At the ankle of a leg prosthesis this piece sits on the foot's alignment pyramid and carries the shin tube. The datum is the centre of the pyramid's dome, radius 20 mm. The pyramid is 17 mm across its top, 30 mm up, with flanks at 14° and corners turned to 20 mm across; the dome's foot is 8.7 mm up, on a rim 37.6 mm across. Four M8 set screws, square to the flanks, meet them 24.5 mm up; the joint must tilt 7° each way. The tube, 30 mm outside and bored to 26.2 mm for 41 mm, ends 35 mm up. At toe-off the moment is 258 N m at the dome and 248 N m at the tube's end. Sweat reaches it, and the screws are reset often. The shop has no titanium or 17-4PH; 200 a year.

One set screw may have to hold the whole moment: 258 N m / 0.0255 m = 10 kN, on about 6.5 mm of thread. With frequent resetting I want steel there, so I use stainless 420, tempered to 27 HRC and nickel plated against sweat.

The body is 38 mm across, with a hollow seat of 20.03 mm radius for the dome. A window 25 mm square reaches 31.8 mm up. Tilted by 7°, the pyramid's top comes to 31.0 mm, and to 12.1 mm from the axis against the window's 12.5.

The tube goes over a spigot 40 mm long, ground to 26.24 mm for a 0.04 mm press, and stops on a 33.5 mm collar. Bored to 20 mm to save weight, the spigot bears 248 N m / 1,175 mm³ = 211 MPa. The piece is turned; the window is milled and the slanted threads are cut in a jig.

CAD program (build123d, mm):

```python
"""Tube receiver."""

import math
from typing import NamedTuple
from build123d import *

DOME_R = 20
PYRAMID_TOP = 30
PYRAMID_WIDE = 17
FLANK = 14
GRIP_D = 8
GRIP_HEIGHT = 24.5
SEAT_R = DOME_R + 0.03
WINDOW, WINDOW_R = 25, 6.5
SPIGOT_PRESS = 0.04  # the tube's spigot is pressed in with retaining compound
TUBE_RECEIVER_D, TUBE_MOUTH, TUBE_COLLAR, TUBE_SEAT, WINDOW_TOP = 38, 11.8, (33.5, 31), 35, 31.8
TUBE_SPIGOT, TUBE_BORE, SPIGOT_BORE = 40, 26.2, 20  # the tube is bored for the spigot


def rounded(points):
    """A face through corners (x, y) or (x, y, radius)."""
    ends = []
    for a, b, c in zip(points[-1:] + points[:-1], points, points[1:] + points[:1]):
        corner = Vector(*b[:2])
        back, on = (Vector(*a[:2]) - corner).normalized(), (Vector(*c[:2]) - corner).normalized()
        r, half = b[2] if len(b) > 2 else 0, math.radians(back.get_angle(on)) / 2
        reach = r / math.tan(half) if r else 0
        ends.append((corner + back * reach, r and corner + (back + on).normalized() * (r / math.sin(half) - r), corner + on * reach))
    edges = []
    for (start, crown, end), following in zip(ends, ends[1:] + ends[:1]):
        if isinstance(crown, Vector):
            edges.append(Edge.make_three_point_arc(start, crown, end))
        edges.append(Edge.make_line(end, following[0]))
    return upward(Face(Wire(edges)))


def upward(face):
    return face if face.normal_at().Z > 0 else -face


def half_section(profile):
    """A turned piece's half section through (radius, z); a third number is the radius of the arc that leads there, positive anticlockwise."""
    edges = []
    for a, b in zip(profile[-1:] + profile[:-1], profile):
        start, end = Vector(*a[:2]), Vector(*b[:2])
        if len(b) > 2:
            chord = end - start
            rise = b[2] - math.copysign(math.sqrt(b[2] ** 2 - chord.length ** 2 / 4), b[2])
            edges.append(Edge.make_three_point_arc(start, (start + end) / 2 + Vector(chord.Y, -chord.X).normalized() * rise, end))
        else:
            edges.append(Edge.make_line(start, end))
    return Plane.XZ * Face(Wire(edges))


def polar(r, angle):
    return r * math.cos(math.radians(angle)), r * math.sin(math.radians(angle))


class Drilled(NamedTuple):
    """A hole: d to depth, ending in the drill's point unless flat; tapped or reamed to reach; its mouth sunk at 90 degrees."""
    at: tuple
    along: tuple
    d: float
    depth: float
    tap: float = 0
    ream: float = 0
    reach: float = 0
    pitch: float = 0
    sink: float = 0
    flat: bool = False

    def solid(self):
        r, wide = self.d / 2, (self.tap or self.ream or self.d) / 2
        mouth = [(self.sink / 2, 0), (wide, self.sink / 2 - wide)] if self.sink else [(wide, 0)]
        step = [(wide, self.reach), (r, self.reach)] if wide > r else []
        tip = self.depth + (0 if self.flat else r / math.tan(math.radians(59)))
        return Plane(self.at, z_dir=self.along) * Solid.revolve(half_section([(0, 0), *mouth, *step, (r, self.depth), (0, tip)]), 360, Axis.Z)

    def thread(self, begins=0):
        start, end = (list(Vector(self.at) + Vector(self.along).normalized() * depth) for depth in (begins, self.reach))
        return {"male": False, "d": self.tap, "pitch": self.pitch or COARSE[self.tap], "from": start, "to": end}


COARSE = {2: 0.4, 2.5: 0.45, 3: 0.5, 4: 0.7, 5: 0.8, 6: 1, 8: 1.25}


def tapped(at, along, size, reach, pitch=0, **more):
    lead = pitch or COARSE[size]
    return Drilled(at, along, round(size - lead + 0.001, 2 if size <= 3 else 1), reach + 2 * lead, tap=size, reach=reach, pitch=pitch, **more)


def drill(holes):
    for hole in holes:
        add(hole.solid(), mode=Mode.SUBTRACT)


def box_outline(length, width, r):
    return rounded([(x * length / 2, y * width / 2, r) for x, y in ((1, 1), (-1, 1), (-1, -1), (1, -1))])


SEAT_RIM = math.sqrt(SEAT_R ** 2 - TUBE_MOUTH ** 2)


def flank_at(z):
    return PYRAMID_WIDE / 2 - (PYRAMID_TOP - z) * math.tan(math.radians(FLANK))


def grip_line(k):
    """Where set screw k meets the upright pyramid, and the way out along the screw."""
    out, down = polar(1, FLANK)
    return Vector(*polar(flank_at(GRIP_HEIGHT), 90 * k), GRIP_HEIGHT), Vector(*polar(out, 90 * k), -down)


def grip_holes(lengths):
    lines = [(*grip_line(k), length) for k, length in enumerate(lengths)]
    return [tapped(tuple(tip + out * length), tuple(-out), GRIP_D, length - 1.5) for tip, out, length in lines]


def cut_window(top):
    extrude(box_outline(WINDOW, WINDOW, WINDOW_R), top, mode=Mode.SUBTRACT)


TUBE_PLUG_R, TUBE_END = (TUBE_BORE + SPIGOT_PRESS) / 2, TUBE_SEAT + TUBE_SPIGOT
TUBE_RECEIVER = [(SEAT_RIM, TUBE_MOUTH, -SEAT_R), (TUBE_RECEIVER_D / 2 - 1.5, TUBE_MOUTH), (TUBE_RECEIVER_D / 2, TUBE_MOUTH + 4), (TUBE_RECEIVER_D / 2, 27), (TUBE_COLLAR[0] / 2, TUBE_COLLAR[1]),
                 (TUBE_COLLAR[0] / 2, TUBE_SEAT - 0.8), (TUBE_COLLAR[0] / 2 - 0.8, TUBE_SEAT), (TUBE_PLUG_R, TUBE_SEAT),
                 (TUBE_PLUG_R, TUBE_END - 1), (TUBE_PLUG_R - 0.6, TUBE_END), (SPIGOT_BORE / 2, TUBE_END), (SPIGOT_BORE / 2, math.sqrt(SEAT_R ** 2 - SPIGOT_BORE ** 2 / 4))]
TUBE_RECEIVER_GRIPS = grip_holes((14,) * 4)

with BuildPart() as piece:
    revolve(half_section(TUBE_RECEIVER), Axis.Z)
    cut_window(WINDOW_TOP)
    drill(TUBE_RECEIVER_GRIPS)

result = piece.part
```
